Inside each wing panel of a UAV, the upper and lower 1 mm plywood skins meet edge to edge at the leading edge and need something behind the seam to be glued to; 120 a year, for left and right. The panel is 1,473 mm long, with a section 17 % thick and 2 % cambered on a chord that falls from 380 to 330 mm. The root rib ends at 9 mm, the tip plate begins at 1,470, and the five ribs between can be notched. In the left wing a 6 mm air-speed probe passes straight aft, 745 mm from the root and 5 mm below the chord line.

A light strip that takes glue on its long faces is enough, so it is spruce, with the grain along the span, sawn to one bevelled section. It stands 12 mm high, and its back lies 6.5 mm behind the leading edge. In front it is bevelled to a flat of 4.4 mm, so that both skins find a face close to their own slope.

The section fits the tip, where the nose is tightest. Towards the root the nose is blunter, and thickened glue fills the difference; a strip shaped for the root would not go in at the tip.

At 1,448 mm it stops 1 mm short of the tip plate and 12 mm from the root rib. That centres it on the probe, so the 6.2 mm hole lies at mid-length and one part serves both wings. The hole breaks out of the lower edge, leaving the upper part whole.

CAD program (CadQuery, mm):

```python
"""Nose strip. Both skins are bonded to it at the leading edge. Its middle lies at the pitot probe."""

import cadquery as cq

UPPER, LOWER = 1, -1
BOND = 0.15  # glue line between a skin and what lies in it
PLAY = 0.2  # of tabs and slots
WING_WALL = 1
TIP_CHORD = 330
WING_FOIL = (0.17, 0.02)  # thickness and camber over the chord
PITOT_Z = -5
PITOT_D = 6
NOSE_STRIP = (2.2, 6, 6.5, 1448)  # behind the leading edge's seam: half its front face, half its height, its back from the edge, length


def halve(test, low, high):
    """The value between low and high at which test stops being true."""
    for _ in range(40):
        low, high = ((low + high) / 2, high) if test((low + high) / 2) else (low, (low + high) / 2)
    return low


def foil_point(chord, foil, way, t, inset=0):
    """(x, z) on a NACA four-digit section, t squared of the chord behind its nose."""
    def raw(t):
        s = t * t
        half = 5 * foil[0] * (0.2969 * t - 0.126 * s - 0.3516 * s ** 2 + 0.2843 * s ** 3 - 0.1036 * s ** 4)
        mean = foil[1] * (1 - ((s - 0.4) / (0.4 if s < 0.4 else 0.6)) ** 2)
        return cq.Vector(-chord * s, chord * (mean + way * half))

    tangent = (raw(t + 1e-4) - raw(t - 1e-4)).normalized()
    p = raw(t) + cq.Vector(-tangent.y, tangent.x) * (way * inset)
    return p.x, p.y


def nose_strip_outline():
    """(x, z), to fit the panel's nose at the tip."""
    front, half, back, _ = NOSE_STRIP
    inside = lambda way, t: foil_point(TIP_CHORD, WING_FOIL, way, t, WING_WALL + BOND / 2)
    x = lambda z: round(min(inside(way, halve(lambda t: way * inside(way, t)[1] < z, 0, 0.3))[0] for way in (UPPER, LOWER)), 1)
    upper = [(x(front), front), (x(half), half), (-back, half)]
    return upper + [(x, -z) for x, z in upper[::-1]]


thickness = NOSE_STRIP[3]
depth = NOSE_STRIP[2] + 2

hole = (
    cq.Workplane("YZ", origin=(-depth, 0, PITOT_Z))
    .circle((PITOT_D + PLAY) / 2)
    .extrude(depth + 4)
)

result = (
    cq.Workplane("XZ")
    .polyline(nose_strip_outline())
    .close()
    .extrude(thickness / 2, both=True)
    .cut(hole)
)
```
